- Keeps rain out between a drone's frame and the plastic canopy over its electronics.
- Datum: the centre of the frame's top face.
- Frame in plan: 240 mm square, flared with 120 mm radii into four diagonal arms 28 mm wide. A bonded seam runs 1.4 mm inside its edge; the rim outside the seam lies 0.5 mm lower. The top face rounds down into the seam with a 3 mm radius, and adhesive fills that hollow up to the rim.
- Canopy: its flange bears from 116 mm outward on the sides, and from 145 to 158 mm along the arms. Spacers hold it 2.5 mm above the top face.
- Those spacers are 6 mm across, on the arms at 152 mm.
- An antenna mount interrupts the seal on the right side, from 5 mm behind to 37 mm ahead of centre, and 95 mm outward.
- A radio module reaches to 110 mm at the rear.
- The canopy comes off for service, and the seal should stay on the frame.
- Yearly need: 200.

The gap isn't even: 2.5 mm over the top face and 3 mm over the lower rim. A soft foam can fill both, so I choose 4 mm sheet. It is squeezed by 37% on the face and still by 25% on the rim. A 3 mm sheet would only just touch the rim.

The foam is self-adhesive, so it stays on the frame when the canopy lifts. It is cut flat in one piece by laser, which needs no tool.

The outside follows the frame's edge, so the foam also covers the bonded seam, and ends 157 mm out on the arms. The inside edge lies at 111 mm on the sides, inboard of the canopy's flange and 1 mm clear of the radio. That makes a band 9 mm wide on the sides and 17 mm on the arms. Four 6 mm holes fit round the spacers, and a notch leaves room for the antenna mount.

CAD program (OpenSCAD, mm):

```openscad
// Canopy gasket.

$fn = 360;

ARMS = [-45, -135, 135, 45];  // rotors 1 to 4: front right, rear right, rear left, front left
HUB = 120;
FLARE = 120;
ARM_W = 28;
TIP_R = 420;
CANOPY_SCREW_R = 152;
CANOPY = [117, 146, 12];  // at the foot: half width, half width over the arms, corner radius
BRIM_R = 158;
BRIM_CORNER = 8;
GASKET_T = 4;
GASKET_INSET = 6;
LIMITER_D = 6;
MOUNT_X = [-5, 37];
MOUNT_Y = [-122, -95];

// The X in plan: a square hub that flares into four arms.
module frame_plan() {
    offset(r = -FLARE) offset(delta = FLARE) {
        square(2 * HUB, center = true);
        for (angle = [ARMS[0], ARMS[1]])
            rotate(angle) square([2 * TIP_R, ARM_W], center = true);
    }
}

module canopy_section(half, over_arm, corner, inset = 0) {
    r = corner - inset;
    offset(r = r) offset(delta = -r)
        intersection() {
            square(2 * (half - inset), center = true);
            rotate(45) square(2 * (over_arm - inset), center = true);
        }
}

module brim_plan(reach) {
    offset(r = BRIM_CORNER) offset(delta = -BRIM_CORNER)
        intersection() {
            frame_plan();
            rotate(45) square(2 * reach, center = true);
        }
}

linear_extrude(GASKET_T)
    difference() {
        brim_plan(BRIM_R - 1);
        canopy_section(CANOPY[0], CANOPY[1], CANOPY[2], GASKET_INSET);
        for (angle = ARMS)
            rotate(angle) translate([CANOPY_SCREW_R, 0]) circle(d = LIMITER_D);
        translate([MOUNT_X[0], MOUNT_Y[0]])
            square([MOUNT_X[1] - MOUNT_X[0], MOUNT_Y[1] - MOUNT_Y[0]]);
    }
```
